A palm-sized controller hangs on a worker's shoulder strap, in front of the chest, and this part is the rear half of its housing. From the middle of the rear face, which hook-and-loop tape holds flat on the strap, the front half has corners at x ±17, y 52; ±31, 38; ±31, −44; and ±23, −52 mm; its rim starts 10.3 mm up, over a seal that needs a 1.3 mm gap, and its four posts, 5.4 mm across and drilled for 2 mm screws, end 5 mm up at x ±23, y 32 and −40. A 12 × 5 mm push button sits in the x −31 side at y 19, 5.2 mm up, and a 5.5 mm grommet for a lead in the top edge at x 8, 5 mm up; the lead may be tugged with 50 N, the housing must meet IP54, and 200 are made a year.

The rear half is a shallow tray, and everything on it is set by the front half, the strap and two openings. Sintered PA12 suits 200 a year: side holes need no slides, as they would in a mould.

The rim stands 9 mm up, which leaves the 1.3 mm for the seal. Walls are 2 mm, a land wide enough for the seal, and the floor is 1.6 mm. Four 8 mm bosses have sockets 5.9 mm across that end exactly 5 mm up. The posts seat in them, so they both locate the front and set the seal's gap, however hard the screws are driven.

The screws enter from behind with sunk heads, so nothing presses into the strap. The button's opening is 12.1 × 5.1 mm and leaves 1.25 mm of wall under the rim. The lead's hole is 5.6 mm and has a full wall round it, against which a tie on the lead can take the tug.

The part in build123d (millimetres):

```python
"""Hand back."""

from build123d import *

CUT = Mode.SUBTRACT
LEFT, RIGHT = SIDES = (-1, 1)


def pairs(*spots):
    """Each spot, and its mirror image across the middle."""
    return [(side * x, y) for x, y in spots for side in SIDES]


CLEAR = {2: 2.4, 3: 3.4, 4: 4.5, 5: 5.5}
WALL = 2
HAND_Z = (0, 9, 22)
HAND_HALF = [(17, 52, 3), (31, 38, 3), (31, -44, 3), (23, -52, 3)]
HAND_SCREWS = pairs((23, 32), (23, -40))
HAND_BUTTON_Y = 31
HAND_LEAD = (8, 6)


def rod(d, z0, z1, at=((0, 0),), on=Plane.XY, mode=Mode.ADD):
    with Locations(*[on.location * Pos(x, y, (z0 + z1) / 2) for x, y in at]):
        Cylinder(d / 2, abs(z1 - z0), mode=mode)


def bore(d, z0, z1, at=((0, 0),), on=Plane.XY):
    rod(d, z0, z1, at, on, CUT)


def sink(d, z, way, at=((0, 0),), on=Plane.XY):
    """A 90 degree countersink, d across in the face at z; way is the side of the air."""
    with Locations(*[on.location * Pos(x, y, z) * Rot(90 + 90 * way, 0, 0) for x, y in at]):
        Cone(d / 2, 0, d / 2, align=(Align.CENTER, Align.CENTER, Align.MIN), mode=CUT)


def raise_(sketch, z0, z1, on=Plane.XY, mode=Mode.ADD):
    extrude(sketch.moved(on.offset(z0).location), amount=z1 - z0, dir=on.z_dir, mode=mode)


def mirrored(half):
    return half + [(-p[0], *p[1:]) for p in reversed(half) if p[0]]


def outline(corners):
    """A sketch through corners (x, y) or (x, y, radius)."""
    with BuildSketch() as sketch:
        Polygon(*[corner[:2] for corner in corners], align=None)
        for x, y, *radius in corners:
            if radius and radius[0]:
                fillet(sketch.vertices().sort_by_distance((x, y, 0))[0], radius[0])
    return sketch.sketch


def oblong(width, height, radius, at=((0, 0),)):
    with BuildSketch() as sketch:
        with Locations(*at):
            if 2 * radius < min(width, height):
                RectangleRounded(width, height, radius)
            else:
                SlotOverall(max(width, height), min(width, height), rotation=90 * (height > width))
    return sketch.sketch


def facing(origin, normal, x_dir=(1, 0, 0)):
    return Plane(origin, x_dir=x_dir, z_dir=normal)


HAND_FLANK = facing((-HAND_HALF[1][0], HAND_BUTTON_Y - 12, 5.2), (-1, 0, 0), (0, 1, 0))
HAND_TOP = facing((HAND_LEAD[0], HAND_HALF[0][1], HAND_LEAD[1] - 1), (0, 1, 0))


def hand_outline(inset=0):
    with BuildSketch() as sketch:
        add(outline(mirrored([corner[:2] for corner in HAND_HALF])))
        if inset:
            offset(amount=-inset, kind=Kind.INTERSECTION)
    return sketch.sketch


def hand_body(z0, z1, inset, end, bevel):
    with BuildPart() as body:
        raise_(hand_outline(inset), z0, z1)
        chamfer(body.faces().sort_by(Axis.Z)[end].edges(), bevel)
    return body.part


low, seam, _ = HAND_Z
with BuildPart() as back:
    add(hand_body(low, seam, 0, 0, 1))
    add(hand_body(low + 1.6, seam, WALL, 0, 0.3), mode=CUT)
    rod(8, low + 1, seam - 2.5, HAND_SCREWS)
    bore(5.9, seam - 4, seam, HAND_SCREWS)  # these sockets locate the front
    bore(CLEAR[2], low, seam, HAND_SCREWS)
    sink(4, low, -1, HAND_SCREWS)
    raise_(oblong(12.1, 5.1, 3), -WALL - 1, 1, HAND_FLANK, CUT)
    bore(5.6, -WALL - 1, 1, on=HAND_TOP)

result = back.part
```
